This is the white chest of a human-shaped restaurant robot. It covers a steel frame and carries no trays.

Datum: the spine's centre line at floor level; front is −y.

- A back cover meets it in the plane y = 0.
- Steel shoulder hubs, 48 mm across, pass out sideways at y = 0, height 1,083.
- The arms' inner faces are at x = ±234.
- Below, it reaches into the skirt's opening, whose edge is at height 812; the opening is 262 wide and reaches 108 forward. Both halves of the skirt, the back cover, the right arm and the trays are fitted after the chest and come off before it; the trays slide sideways off the left arm's bars.
- A black collar shows above it. The collar's edge runs from x = ±126 at 1,240 down to a point at 1,115 in the middle.
- Four brackets inside its side edges, at 895 and 1,177, hold it to the frame.
- Nothing may stand further forward than y = −175, where tray leads pass.
- It must come off forwards, survive a 100 N push by hand and wipe clean. 200 are made a year.

A large, smooth, lightly loaded cover at 200 a year suits vacuum forming: the tool is simple, while an injection mould of this size would be spread over few pieces. ABS takes knocks and cleaning. The wall averages 3 mm after forming: the tool, with its foot, has about 1.7 times the area of its outline, so the sheet starts at about 5 mm.

The chest is 446 mm wide, which leaves 11 mm to each arm, and 151 mm deep at its fullest. From the parting its flanks lean in by 3°, so the piece draws off its tool and off the frame in the same direction. Its edge stops 0.25 mm short of the middle plane, as its share of an even seam.

The foot ends at height 800, 12 mm inside the skirt, so no gap shows at the waist. It has only 3 mm of room ahead of it there, and the hubs let it rise only 1 mm, so the skirt's front half must come off before the chest. The neckline is routed to the collar's V. At each shoulder a half-round notch of 25 mm radius clears the hub by 1 mm and lets the chest come away with the left arm still on.

The part in build123d (millimetres):

```python
"""Torso front."""

import math
from bisect import bisect
from functools import cache
from itertools import accumulate
from typing import NamedTuple
from build123d import *

class Form(NamedTuple):
    """A sculpted body. Rows: z, half width, depth to the front, depth to the back, fullness in front and behind (2 is an ellipse), swell of the wheel arch."""

    rows: tuple
    step: float  # between the sections of its loft
    points: int  # round half a section
    limb: bool = False  # closed at both ends and bent at the elbow


RIGHT, LEFT = FRONT, BACK = SIDES = (-1, 1)
WALL = 3
DRAFT = 3
SEAM = 0.25
ARCH_LENGTH = 150  # half length of the skirt's wheel arches; the chest has none, and its swell is 0 in every row
TORSO = Form((
    (760, 116, 100, 95, 2.8, 2.6, 0),
    (812, 127, 105, 99, 2.8, 2.6, 0),
    (860, 141, 111, 103, 2.8, 2.7, 0),
    (925, 166, 127, 108, 2.8, 2.8, 0),
    (990, 196, 149, 114, 2.8, 3, 0),
    (1048, 215, 151, 117, 2.8, 3, 0),
    (1115, 223, 135, 116, 2.8, 3, 0),
    (1170, 219, 108, 104, 2.8, 3, 0),
    (1205, 205, 82, 84, 2.7, 2.8, 0),
    (1224, 174, 61, 63, 2.5, 2.5, 0),
    (1235, 122, 40, 42, 2.3, 2.3, 0),
    (1241, 50, 17, 18, 2.2, 2.2, 0)), step=23, points=20)
TORSO_FOOT = 800
NECKLINE = ((126, 1240), (122, 1218), (96, 1180), (58, 1140), (24, 1119), (0, 1115))  # x, z
NECK_TOP = 1285
SHOULDER_Z = 1083
ARM_X, UPPER_LEAN, FOREARM_FALL = 247, 30, 8
ELBOW_START, ELBOW_R, ELBOW_BEND = 200, 60, 90 - UPPER_LEAN - FOREARM_FALL
SHOULDER_HUB = 48


def tan(degrees):
    return math.tan(math.radians(degrees))


@cache
def stations(form):
    """Distance of each row along the form, and the slopes of curves through the rows that never overshoot."""
    rows = form.rows
    steps = [math.hypot(b[0] - a[0], max(abs(v - u) for u, v in zip(a[1:4], b[1:4]))) for a, b in zip(rows, rows[1:])]
    rates = [[(v - u) / h for u, v in zip(a, b)] for a, b, h in zip(rows, rows[1:], steps)]
    slopes = [rates[0], *([2 * p * q / (p + q) if p * q > 0 else 0 for p, q in zip(a, b)] for a, b in zip(rates, rates[1:])), rates[-1]]
    return [0, *accumulate(steps)], slopes


@cache
def row_at(form, s):
    """The row at distance s along the form."""
    marks, slopes = stations(form)
    k = min(max(bisect(marks, s) - 1, 0), len(marks) - 2)
    h = marks[k + 1] - marks[k]
    t = (s - marks[k]) / h
    return [(1 + 2 * t) * (1 - t) ** 2 * a + t * (1 - t) ** 2 * h * p + t * t * (3 - 2 * t) * b + t * t * (t - 1) * h * q
            for a, b, p, q in zip(form.rows[k], form.rows[k + 1], slopes[k], slopes[k + 1])]


def skin_point(form, s, angle, side):
    """The point at distance s along the form and at an angle round its front or back. The flanks lean in from the seam by the draft."""
    z, half, front, back, n_front, n_back, arch = row_at(form, s)
    before, after = row_at(form, max(s - 8, 0)), row_at(form, min(s + 8, stations(form)[0][-1]))
    flare = math.atan2(before[1] - after[1], after[0] - before[0])
    deep, n = (front, n_front) if side == FRONT else (back, n_back)
    across, ahead = math.cos(angle), math.sin(angle)
    r = (abs(across) ** n + abs(ahead) ** n) ** (-1 / n)
    y = deep * r * ahead
    half += arch * math.exp(-(y / ARCH_LENGTH) ** 4) - y * tan(DRAFT) * math.cos(flare)
    return half * r * across, side * y, z - y * tan(DRAFT) * math.sin(flare) * across ** 2


def skin_frame(form, s, angle, side, depth):
    """The point that lies a depth under the skin, and the skin's outward normal."""
    p = skin_point(form, s, angle, side)
    u, v = ([b - a for a, b in zip(p, skin_point(form, *near, side))] for near in ((s, angle + 1e-5), (s + 1e-3, angle)))
    n = [u[i - 2] * v[i - 1] - u[i - 1] * v[i - 2] for i in range(3)]
    n = [side * c / math.hypot(*n) for c in n]
    return [a - depth * c for a, c in zip(p, n)], n


def solve(miss, low, high):
    """The place between low and high where a rising function passes 0."""
    for _ in range(24):
        middle = (low + high) / 2
        low, high = (middle, high) if miss(middle) < 0 else (low, middle)
    return middle


def along_arm(run):
    """Where the section lies that is so far down the limb."""
    turn = min(max(run - ELBOW_START, 0) / ELBOW_R, math.radians(ELBOW_BEND))
    return Pos(-ELBOW_R, 0, ELBOW_START) * Rot(0, -math.degrees(turn), 0) * Pos(ELBOW_R, 0, run - ELBOW_START - turn * ELBOW_R)


def levels(form, span):
    """Distances along the form at which its sections lie: all of it, or between two heights. They crowd at a limb's tips."""
    length = stations(form)[0][-1]
    first, last = (solve(lambda s: row_at(form, s)[0] - z, 0, length) for z in span) if span else (0, length)
    count = max(round((last - first) / form.step), 4)
    return [first + (last - first) * (k / count - form.limb * 0.12 * math.sin(math.tau * k / count)) for k in range(count + 1)]


def contour(form, s, side, depth, edge, z=None):
    """Half a section, from +x to -x. Both ends lie at y = edge; with z it is pressed flat at that height."""
    half = [skin_frame(form, s, math.pi * k / form.points, side, depth)[0] for k in range(form.points // 2 + 1)]
    x, _, height = skin_frame(form, s, 0, BACK, depth)[0]
    half = [(p[0], p[1], p[2] if z is None else z) for p in ((x, edge, height), *half[1:])]
    return Edge.make_spline([*half, *((-x, y, z) for x, y, z in half[-2::-1])], parameters=list(range(form.points + 1)))


def lofted(form, span, depth, outline):
    """A loft through outline(s, z) at each level; its end sections are flat."""
    marks, wires = levels(form, span), []
    for s in marks:
        z = skin_frame(form, s, math.pi / 4, BACK, depth)[0][2]
        wire = Wire(outline(s, z if s in (marks[0], marks[-1]) else None))
        wires.append(wire.moved(along_arm(z) * Pos(0, 0, -z)) if form.limb else wire)
    return Solid.make_loft(wires)


def shell(form, side, depths, span=None):
    """The wall between two depths under the front or back of the form."""
    def outline(s, z):
        outer, inner = (contour(form, s, side, depth, side * SEAM, z) for depth in depths)
        return [outer, Edge.make_line(outer @ 1, inner @ 1), inner, Edge.make_line(inner @ 0, outer @ 0)]
    return lofted(form, span, sum(depths) / 2, outline)


def block(x=(-999, 999), y=(-999, 999), z=(-999, 1999)):
    """A box between pairs of coordinates."""
    return Solid.make_box(*(abs(b - a) for a, b in (x, y, z)), Plane((min(x), min(y), min(z))))


def prism(outline, side):
    """An outline in x and z, drawn out from the parting plane through the front or the back."""
    return Solid.extrude(Plane.XZ.offset(side * 5) * outline, (0, side * 500, 0))


def mirrored(points):
    """A half outline that ends on x = 0, carried on to the other side."""
    return [*points, *((-x, z) for x, z in points[-2::-1])]


SHOULDERS = [Plane((0, 0, SHOULDER_Z), x_dir=(0, -tan(UPPER_LEAN), -1), z_dir=(side, 0, 0)).location for side in SIDES]  # z outward, x down the arm


def neck_outline(line):
    with BuildSketch(mode=Mode.PRIVATE) as outline:
        with BuildLine():
            Spline(mirrored(line))
            Polyline(line[0], (line[0][0], NECK_TOP), (-line[0][0], NECK_TOP), (-line[0][0], line[0][1]))
        make_face()
    return outline.face()


def torso_half(side, line):
    with BuildPart() as torso:
        add(shell(TORSO, side, (0, WALL)))
        add(block(z=(TORSO_FOOT, NECK_TOP)), mode=Mode.INTERSECT)
        add(prism(neck_outline(line), side), mode=Mode.SUBTRACT)
        with Locations(SHOULDERS[0]):
            Cylinder(SHOULDER_HUB / 2 + 1, 2 * ARM_X, mode=Mode.SUBTRACT)
    return torso.part


with BuildPart() as torso:
    add(torso_half(FRONT, NECKLINE))

result = torso.part
```
